Please design the cover that roofs the loader's engine bay and closes its back.

Datum: the hood's front edge, on top of the frame; y rearward, z up, x from the middle, positive to the left. Side sheets stand with inner faces 900 mm apart. The air filter reaches z = 565 as far back as y = 430. An upright 60 mm exhaust stack passes at x = -230, y = 380. The cooler is 660 mm wide, reaches z = 380, has its rear face at y = 880 and blows rearward; give it at least 0.14 m² of opening. A foam strip across its rear face, from z = 345 to 368, seals it to the hood.

On the back sit two lamps at x = ±380, z = 230, each with M6 studs 75 mm above and below. An alarm sits at x = 380, z = 60, with M6 studs 35 mm to each side. Each has a 12 mm lead boss at its centre.

The driver looks back over the hood from a window sill at z = 800. Ten a year.

One sheet can be both roof and back wall if it is bent once. I use 3 mm S235, laser-cut flat and then rolled to a 200 mm inside radius, which needs no press tool.

The roof falls from z = 670 at the front to about 573 where the bend begins. That keeps it about 45 mm over the air filter and below the driver's sill. The back wall stands at y = 895, just behind the cooler.

The cooler breathes through 18 slots of 290 × 32 mm, in two columns of nine. Each opens about 9,060 mm², 0.16 m² in all. The cooler's foam strip covers the upper 20 mm of the top row, which leaves about 0.15 m². They end 296 mm from the middle, within the cooler's width, and the top row stays about 9 mm below the start of the bend.

A 90 mm hole leaves about 15 mm round the hot stack. Lamps and alarm get 6.6 mm stud holes and 12.5 mm lead holes, cut in the same wall.

The part in build123d (millimetres):

```python
"""Hood top. It is drawn on its side: x here is the brief's y + 2520, y is its z + 1110, and z is its x + 450."""

import math
from build123d import *

SIDES = (1, -1)
Z = Vector(0, 0, 1)
CLEAR = {3: 3.4, 4: 4.5, 5: 5.5, 6: 6.6, 8: 9, 10: 11, 12: 13.5, 20: 22}  # clearance holes, ISO 273
FRAME_HALF, FRAME_Y, FRAME_Z = 450, (1420, 3400), (400, 1110)
HOOD_Y, HOOD_TOP_Z, HOOD_T, HOOD_R = 2520, 1780, 3, 200
HOOD_LINE = [(HOOD_Y, HOOD_TOP_Z), (FRAME_Y[1] + 15, 1660), (FRAME_Y[1] + 15, FRAME_Z[1] + 2)]
STACK_AT = (-230, 2900)
STACK_D = 60
GRILLE, GRILLE_PITCH, GRILLE_Z = (290, 32), (302, 40), 1299  # the slots' size, their pitch and the height of their middle; they open 0.16 m2
REAR_LAMP_X = 380
REAR_LAMP_Z = 1340
REAR_LAMP_STUDS = [(0, -75), (0, 75)]
ALARM_Z = 1170
ALARM_STUDS = [(-35, 0), (35, 0)]
LEAD_BOSS_D = 12


def bent(points, radii, closed=False):
    """Lines through the points, each corner rounded by its radius."""
    points, corners = [Vector(*p) for p in points], []
    for k, (p, r) in enumerate(zip(points, radii)):
        if not r or not closed and k in (0, len(points) - 1):
            corners.append((p, None, p))
            continue
        a, b = (points[k - 1] - p).normalized(), (points[(k + 1) % len(points)] - p).normalized()
        half = math.acos(a.dot(b)) / 2
        corners.append((p + a * (r / math.tan(half)), p + (a + b).normalized() * (r / math.sin(half) - r), p + b * (r / math.tan(half))))
    edges = []
    for k, (first, middle, last) in enumerate(corners):
        if middle is not None:
            edges.append(Edge.make_three_point_arc(first, middle, last))
        ahead = corners[(k + 1) % len(corners)][0]
        if (closed or k < len(corners) - 1) and (ahead - last).length > 1e-6:
            edges.append(Edge.make_line(last, ahead))
    return Wire(edges)


def upward(wire):
    face = Face(wire)
    return face if face.normal_at().Z > 0 else -face


def rounded(corners):
    """A flat outline through corners (x, y) or (x, y, radius)."""
    return upward(bent([c[:2] for c in corners], [c[2] if len(c) > 2 else 0 for c in corners], closed=True))


def strip(line, thickness, radius):
    """The section of a bent sheet about its middle line, with that inside radius."""
    points, left, right = [Vector(*p) for p in line], [], []
    ways = [(b - a).normalized() for a, b in zip(points, points[1:])]
    for p, a, b in zip(points, ways[:1] + ways, ways + ways[-1:]):
        out, turn = Z.cross(a + b) * (thickness / 2 / (1 + a.dot(b))), a.cross(b).Z
        for side, edge in zip(SIDES, (left, right)):
            q = p + out * side
            edge.append((q.X, q.Y, 0 if abs(turn) < 1e-9 else radius + thickness * (turn * side < 0)))
    return rounded(right + left[::-1])


def rod(d, start, end):
    start, end = Vector(*start), Vector(*end)
    return Solid.make_cylinder(d / 2, (end - start).length, Plane(start, z_dir=end - start))


HOOD_FITTINGS = [((s * REAR_LAMP_X, REAR_LAMP_Z), REAR_LAMP_STUDS) for s in SIDES] + [((REAR_LAMP_X, ALARM_Z), ALARM_STUDS)]  # two lamps, the alarm

(y0, z0), (y1, z1), _ = HOOD_LINE
slope = Vector(y1 - y0, z1 - z0).normalized()
stack = Vector(y0, z0, FRAME_HALF + STACK_AT[0]) + slope * ((STACK_AT[1] - y0) / slope.X)
with BuildPart() as part:
    with BuildSketch():
        add(strip(HOOD_LINE, HOOD_T, HOOD_R))
    extrude(amount=2 * FRAME_HALF)
    with BuildSketch(Plane.YZ.offset(y1)):
        with Locations((GRILLE_Z, FRAME_HALF)):
            with GridLocations(*GRILLE_PITCH[::-1], 9, 2):
                SlotOverall(*GRILLE, rotation=90)  # the cooler breathes out here
        for (x, z), studs in HOOD_FITTINGS:
            with Locations((z, FRAME_HALF + x)):
                Circle(LEAD_BOSS_D / 2 + 0.25)
                with Locations(*[spot[::-1] for spot in studs]):
                    Circle(CLEAR[6] / 2)
    extrude(amount=HOOD_T, both=True, mode=Mode.SUBTRACT)
    add(rod(STACK_D + 30, stack - Z.cross(slope) * HOOD_T, stack + Z.cross(slope) * HOOD_T), mode=Mode.SUBTRACT)

result = part.part
```
